A sliding carriage pulls a tube guide back down by a sprung ball that runs along the guide's rod. I need the piece at the rod's lower end that the ball catches.

The rod is 10 mm across and narrows to a 6 mm waist, which ends in an M5 stud 10 mm long. Take the waist's end as datum. The ball is 4.5 mm across, moves 1.5 mm, and should draw the guide down with 12 N yet slip over at about 30 N, either way. With the guide home, an inductive switch of 8 mm face looks sideways at your piece, centred 17 mm below the datum. It stands 0.7 mm off a 10 mm diameter.

For cleaning, the whole rod is pulled up and pushed back through a wiper, a 10.1 mm bush and the ball. About 60 mm is free below the datum. Acid drips are possible. 120 a year.

The ball needs a slope, not a step: it must pull, and also give way. So the top is a 45 degree cone, from 6 mm at the waist to 10 mm within 2 mm. The slip force of about 30 N also depends on the plunger's spring and is to be tested.

Below the cone the piece stays at 10 mm down to 20 mm from the top. That puts solid metal in front of nearly the whole switch face. A 4 mm cone back to 6 mm then leads the rod through wiper, bush and ball. Total length is 24 mm.

It is turned from the same 10 mm stainless 316 bar as the rod, which resists the drips and matches its diameter. The M5 thread is 12 mm deep for a 10 mm stud, so the faces meet before the thread ends. Only 0.5 mm of metal surrounds the thread at the top face, so it is tightened lightly and secured with thread locker.

The model, in CadQuery:

```python
"""Guide foot."""

import cadquery as cq

PITCH = {3: 0.5, 4: 0.7, 5: 0.8, 6: 1, 8: 1.25, 12: 1.75}
END_THREAD = 12
GUIDE_ROD_D = 10
WAIST_D = 6
GUIDE_FOOT_L = 24
TIP_L = 4
ROD_STUD = (5, 10)
WAIST_RAMP = (GUIDE_ROD_D - WAIST_D) / 2


def tap_blind(body, face, m, depth):
    """A blind thread, drilled three pitches deeper."""
    body = body.faces(face).workplane(origin=(0, 0, 0)).hole(m, depth)
    return (
        body.faces(face)
        .workplane(origin=(0, 0, 0))
        .hole(m - PITCH[m], depth + 3 * PITCH[m])
    )


def turned(*profile):
    """Revolves (diameter, z) corners about z."""
    return (
        cq.Workplane("XZ")
        .polyline([(d / 2, z) for d, z in profile])
        .close()
        .revolve(360, (0, 0), (0, 1))
    )


def rod_tip(z):
    """A lead-in for wiper, bush and ball."""
    return [(0, z), (WAIST_D, z), (GUIDE_ROD_D, z + TIP_L)]


part = turned(*rod_tip(-GUIDE_FOOT_L), (GUIDE_ROD_D, -WAIST_RAMP), (WAIST_D, 0), (0, 0))
result = tap_blind(part, ">Z", ROD_STUD[0], END_THREAD)
```
